One of a pair that keeps the tool of an air cylinder straight. Lengths in mm from the rod's front end.
- Yoke: holds the first 2.5 in a recess 10.1 across with two flats 8.3 apart. An M5 screw enters 8.5 deep from the front.
- Bearings: two ball bushes for a 10 h6 shaft, each 26 long with 1 between. Retracted, they cover 5 to 58; after the 80 stroke, 85 to 138. Their outer ends carry rubber wipers, the front lip 0.3 inside its bush.
- The rod enters the bushes rear end first.
- Load at full stroke: 32 N sideways, acting 155.5 in front of the middle of the front bush, plus its share of 2.03 N m of roll over 46 between the rods.
- No longer than 155. Cardboard dust.
- 6,000 a year.

Balls need a hard, round track, so I buy shafting that is already hardened, ground to h6 and chromed, and only cut it and work the ends. Its soft core takes the thread.

Bending at the front bush is 32 × 155.5 = 4,980 N mm. Over a section modulus of 98 mm³ that is 51 MPa, with the roll still to add, and low for this steel.

The length is 139.5. At full stroke the rear bush ends at 138, and the 0.8 chamfer on the rod's tip begins at 138.7, so balls and wiper still sit on full diameter. The same chamfer leads the rod between the balls at assembly.

In front, two flats 8 apart lock in the yoke and stop the rod from turning with its screw. They are 4 long: past the 2.5 recess, but short of the front wiper, whose lip would leak dust over a flat. The M5 hole has 11 of thread, enough for the screw's 8.5.

The model, in build123d:

```python
"""Guide rod."""

import math
from build123d import *

M5 = 5
M5_CORE = 4.2
M5_CLEAR = 5.5
POINT = 140  # drill points
LEAD = 0.3  # lead-ins, on the radius
GUIDE_D, GUIDE_L, GUIDE_CHAMFER = 10, 139.5, 0.8  # h6 shafting; at full stroke it still fills the rear wiper
GUIDE_FLATS_AF, GUIDE_FLATS_L = 8, 4  # they end before the wiper
ROD_THREAD, ROD_DRILL = 11, 13  # M5 in each rod's front end
LOW = (Align.CENTER, Align.CENTER, Align.MIN)
HIGH = (Align.CENTER, Align.CENTER, Align.MAX)


def point_length(d):
    return d / 2 / math.tan(math.radians(POINT / 2))


def turned(*corners):
    """A solid about z, from the (diameter, z) corners of its half section."""
    with BuildPart() as solid:
        with BuildSketch(Plane.XZ):
            with BuildLine():
                Polyline(*[(d / 2, z) for d, z in corners], close=True)
            make_face()
        revolve(axis=Axis.Z)
    return solid.part


def drilled(d, depth):
    """A blind hole below z = 0, with the drill's point."""
    return turned((0, 0), (d, 0), (d, -depth), (0, -depth - point_length(d)))


def countersink(d, width):
    """The 45 degree chamfer at the mouth of a hole."""
    return turned((0, 0), (d + 2 * width, 0), (d, -width), (0, -width))


def tapped(thread, depth, mouth=M5_CLEAR):
    """A blind M5 hole below z = 0."""
    with BuildPart() as hole:
        add(drilled(M5_CORE, depth))
        Cylinder(M5 / 2, thread, align=HIGH)
        add(countersink(M5, (mouth - M5) / 2))
    return hole.part


def flats(af, d, length):
    """What two flats take off a rod's end at z = 0."""
    with BuildPart() as cut:
        with GridLocations(af + d, 0, 2, 1):
            Box(d, d, length, align=LOW)
    return cut.part


with BuildPart() as rod:
    Cylinder(GUIDE_D / 2, GUIDE_L, align=LOW)
    chamfer(rod.edges().sort_by(Axis.Z)[-1], GUIDE_CHAMFER)  # leads it between the balls
    chamfer(rod.edges().sort_by(Axis.Z)[0], LEAD)
    add(flats(GUIDE_FLATS_AF, GUIDE_D, GUIDE_FLATS_L), mode=Mode.SUBTRACT)
    with Locations(Rot(X=180)):
        add(tapped(ROD_THREAD, ROD_DRILL), mode=Mode.SUBTRACT)

result = rod.part
```
